In a roller guide block, this piece guides the outer ends of one upper roller row and keeps the rollers in when the block leaves its rail. Measured out from the rail's centreline and up from the block's underside, the row is centred at 19.6/21.9 mm, its 5 × 8.8 mm rollers rise outward at 45°, and a wall 4.45 mm from that centre guides their other ends; the steel leg's side is at 24.2 and runs into a round root of 5 mm radius about 19.2/28.5, which meets the channel's roof at 32, while the rail's side is at 22.5 and its top at 30. End caps 139.8 mm apart have roller mouths up to 9.4 mm wide and 1.8 mm holes, 2.65 mm deep, at 19/32.4; we need 40,000 a year, for greased running at 0 to 70 °C.

The leg's round root makes a seat along the whole row, so the strip's back follows its 5 mm radius for 125°, which is 35° past the crown. The lip's underside is level: a roller trying to leave meets it with its chamfer and pushes the strip straight up into the steel. The lip covers 0.4 mm of the roller's end.

The side wall stands 4.45 mm from the row's centre, which leaves 0.1 mm of end play and keeps the rollers square. At each end it flares to 4.7 mm, to catch rollers coming from the wider caps.

A round back could turn in its root. A 1.6 mm pin at each end, 3.9 mm from the root's centre, prevents that.

The strip is injection moulded in PBT with 30 % glass, 139.5 mm long, with 0.15 mm free at each end. Acetal would outgrow the steel by 139.5 × 50 × 0.000098 = 0.7 mm between 20 and 70 °C, and jam.

CAD program (CadQuery, mm):

```python
"""Upper retainer: x runs out from the rail's centreline, y up from the block's underside, z along the rail; names in _Y and _Z give x and y."""

from math import cos, radians, sin, sqrt, tan
import cadquery as cq

ROOT2 = sqrt(2)
RAIL_W, RAIL_H, RAIL_FOOT = 45, 38, -8
RAIL_WAIST, RAIL_CHAMFER = 28, 1
RAIL_GAP, SCOOP_GAP = 0.5, 0.2  # plastics stand off the rail, less on its raceways
ROLLER_D, ROLLER_L, ROLLER_CHAMFER = 5, 8.8, 0.7
ROW_PLAY = 0.1
PLAY = 0.3
CROSS_Y, CROSS_Z = 26.5, 15  # where the two circuits of a leg cross
TURN_R = 9.75
MOUTH_W, MOUTH_H, FLARE_L, FLARE_ANGLE = 9.4, 5.7, 4, 4  # the funnel at each end of the strip
CONTACT_L, ROW_W = ROLLER_L - 2 * ROLLER_CHAMFER, ROLLER_L + ROW_PLAY
PASSAGE_H = ROLLER_D + PLAY
CORNER = (CONTACT_L + ROLLER_D) / 2 / ROOT2  # from a roller's centre to its chamfers
ROW_CORNER = CORNER + ROW_PLAY / 2
RACE = TURN_R - ROLLER_D / 2  # from the crossing to the body's raceway
BODY_L = 139.8
CHANNEL_Y = 24.2
ROOT_R = 5
ROOT_Z = 28.5
KEY_ANGLE = 35
RETAINER_GAP = 0.15
FOOT, HOOD_ANGLE = 9.2, 90 + KEY_ANGLE  # the strip begins so far above the crossing, and its back goes so far round the root
PIN_D, PIN_L, PIN_POINT, PIN_Y, PIN_Z = 1.6, 2.5, 0.5, 19, 32.4
END = BODY_L / 2
ROOT_Y = CHANNEL_Y - ROOT_R
UPPER_ROW = cq.Location((CROSS_Y, CROSS_Z, 0), (0, 0, 1), -45) * cq.Location((-TURN_R, 0, 0))


def mirrored(half):
    return half + [(-x, y) for x, y in reversed(half)]


def slope(y, distance):
    """Height over the crossing, at y out from the rail's centreline, of a plane that lies parallel to the upper raceway."""
    return y - CROSS_Y + distance * ROOT2


def rail_section(gap, race_gap):
    race = RACE + ROLLER_D - race_gap
    side, waist, top = RAIL_W / 2 + gap, RAIL_WAIST / 2 + gap, RAIL_FOOT + RAIL_H + gap
    corner = RAIL_CHAMFER + gap * (2 - ROOT2)
    return mirrored([(side, RAIL_FOOT), (side, CROSS_Z - slope(side, race)), (waist, CROSS_Z - slope(waist, race)),
                     (waist, CROSS_Z + slope(waist, race)), (side, CROSS_Z + slope(side, race)),
                     (side, top - corner), (side - corner, top)])


def straight_passage(width, corner, end):
    """The rollers' way along the body, with a funnel at each end."""
    narrowing = 2 * FLARE_L * tan(radians(FLARE_ANGLE))
    mouth = (
        cq.Workplane("XY", origin=(0, 0, end - FLARE_L))
        .rect(MOUTH_H - narrowing, MOUTH_W - narrowing)
        .workplane(offset=FLARE_L)
        .rect(MOUTH_H, MOUTH_W)
        .loft(ruled=True)
        .union(cq.Workplane("XY", origin=(0, 0, end)).rect(MOUTH_H, MOUTH_W).extrude(FLARE_L))
    )
    bounds = cq.Workplane("XY").box(2 * corner, 2 * corner, 2 * BODY_L).rotate((0, 0, 0), (0, 0, 1), 45)
    return (
        cq.Workplane("XY")
        .box(PASSAGE_H, width, BODY_L)
        .union(mouth)
        .union(mouth.mirror("XY"))
        .intersect(bounds)
    )


def retainer_strip(section, row):
    """A strip that clears the rail; it has a wall that keeps the rollers square and a lip that keeps them in."""
    end = END - RETAINER_GAP
    rail = cq.Workplane("XY").polyline(rail_section(RAIL_GAP, SCOOP_GAP)).close().extrude(BODY_L, both=True)
    passage = straight_passage(ROW_W, ROW_CORNER, end)
    return section.extrude(end, both=True).cut(rail).cut(cq.Workplane(obj=passage.val().moved(row)))


def back(angle):
    return ROOT_Y + ROOT_R * cos(radians(angle)), ROOT_Z + ROOT_R * sin(radians(angle))


section = (  # its back fills the leg's root, into which the rollers push it
    cq.Workplane("XY")
    .moveTo(CHANNEL_Y, ROOT_Z)
    .threePointArc(back(HOOD_ANGLE / 2), back(HOOD_ANGLE))
    .lineTo(ROOT_Y, ROOT_Z)
    .lineTo(ROOT_Y, CROSS_Z + FOOT)
    .lineTo(CHANNEL_Y, CROSS_Z + FOOT)
    .close()
)
strip = retainer_strip(section, UPPER_ROW)
retainer = (
    cq.Workplane("XY", origin=(PIN_Y, PIN_Z, 0))
    .cylinder(BODY_L + 2 * PIN_L, PIN_D / 2)
    .faces("|Z")
    .edges()
    .chamfer(PIN_POINT)
    .union(strip)
)

result = retainer
```
